On the two lower decks of a stone screen, a cross beam and a sloping apron form the feed end. Design the plate that joins their ends to the side wall: four a machine, 160 a year.

Deck datum: x downhill from the feed edge, z up from the tension bolts, in mm. The beam fills x 209.5 to 269.5, z -190 to -70. The apron, 6.35 thick, rises from z -110 to (206,-14), then to (-28,106), then along the back plate to (-53,173). The back plate leans 20 degrees toward the feed; its inner face passes through (6.8,0). The wall has M16 holes at (105,-10), (160,-60), (160,-130), (300,-95) and (320,-160), for nuts with 34.5 mm flanges. A ledge on the wall starts at x 213, underside at z -58.

The feed end weighs up to 170 kg with stone, at 5.2 g: 4.3 kN a side, at 16 Hz. The welded frame must fit walls 1500 apart.

The apron and the beam end at the same wall, so a single plate takes both and keeps them in line. It is laser-cut from S235, then faced to 17 mm and drilled once the frame is welded, so that the frame fits between the walls.

The outline follows the neighbours. The feed edge leans with the back plate and stays about 1.6 mm inside it. The top edge slopes down above the apron, at least 20 mm over its surface, so the sloping part can be welded along its whole end. At x 209.5 the plate steps down to z -59, which clears the ledge by 3.5 mm in length and 1 mm in height.

Three bolts sit beneath the apron, where their nuts are sheltered from stone. Two more are downhill of the beam, with 13 mm or more between nut flange and beam for the weld. Shared by five, the load is 4.3 / 5 = 0.9 kN a bolt.

CAD program (build123d, mm):

```python
"""Feed flange."""

from build123d import *

END_T = 17  # end plates of all cross members, faced and drilled once their frame is welded
LEDGE_Z = -52
LEDGE_T = 6
MESH_FROM = 210
MESH_PLAY = 0.5
FEED_STOP = MESH_FROM - MESH_PLAY
UNDER_LEDGE = LEDGE_Z - LEDGE_T - 1  # where the end plates pass
CHEEK_R = 25
FEED_BEAM_BOLTS = ((300, -95), (320, -160))
FEED_END = ((FEED_STOP, UNDER_LEDGE), (350, UNDER_LEDGE), (350, -205))
FEED_FLANGE = ((-57, 180), (-20, 180), (FEED_STOP, 10), *FEED_END, (83, -205))
FEED_FLANGE_BOLTS = ((105, -10), (160, -60), (160, -130), *FEED_BEAM_BOLTS)
CLEAR = {6: 6.6, 8: 9, 10: 11, 12: 13.5, 16: 17.5, 20: 22}
outline = FEED_FLANGE
bolts = FEED_FLANGE_BOLTS
rounded = None

with BuildPart() as part:
    with BuildSketch(Plane.XZ) as plate:
        Polygon(*outline[::-1], align=None)
        if rounded:
            fillet(plate.vertices().sort_by_distance(Vector(rounded))[0], CHEEK_R)
        with Locations(*bolts):
            Circle(CLEAR[16] / 2, mode=Mode.SUBTRACT)
    extrude(amount=END_T / 2, both=True)

result = part.part
```
